- Job: keeps a stack of two batteries from sliding along the floor of a robot's battery well, and anchors the rod that holds the stack down. One stands at each end of the stack.
- Floor: flat 5052 aluminium sheet, 4.76 mm thick. The well is 174.6 mm wide.
- Battery: 168 mm wide, ABS case. Its underside is 3 mm above the floor, on a rubber pad that ends 10 mm short of the battery's end.
- Rod: M8, vertical, on the well's centreline, 11 mm beyond the battery's end face. It ends 0.6 mm above the floor.
- Load: 41 kg of batteries on a 40° stair, 41 × 9.81 × sin 40° = 260 N along the floor, plus the rod's clamping pull.
- Damp is possible in the well.
- 80 a year.

One block can do both jobs, because the rod stands only 11 mm from the battery. I cut it from 12.7 mm 6061 plate by laser and weld it to the floor, which needs no holes through the well's bottom. The M8 thread goes right through and is cut before the block is welded down, because the floor would stop the tap short. The rod's end then has 12.1 mm of it, about 1.5 diameters.

The block is 21 mm wide with the thread in the middle. Its face then stands 0.5 mm from the battery, which drops in freely and can hardly move. The top overlaps the battery's end by 9.7 mm. Over a length of 120 mm, 260 N presses on the plastic case with only 0.2 MPa. The same length gives two long weld seams, and leaves 27 mm free at each side of the well. The seam on the battery's side may be 3 mm high and wide at most, or the battery's edge sits on it.

The model, in FreeCAD:

```python
"""Battery stop."""

import FreeCAD as App
import Part
from FreeCAD import Vector

PLATE = 12.7

plate = Part.makeBox(120, 21, PLATE, Vector(-60, -10.5, 0))
hole = Part.makeCylinder(8 / 2, PLATE)

result = plate.cut(hole)
Part.show(result)
```
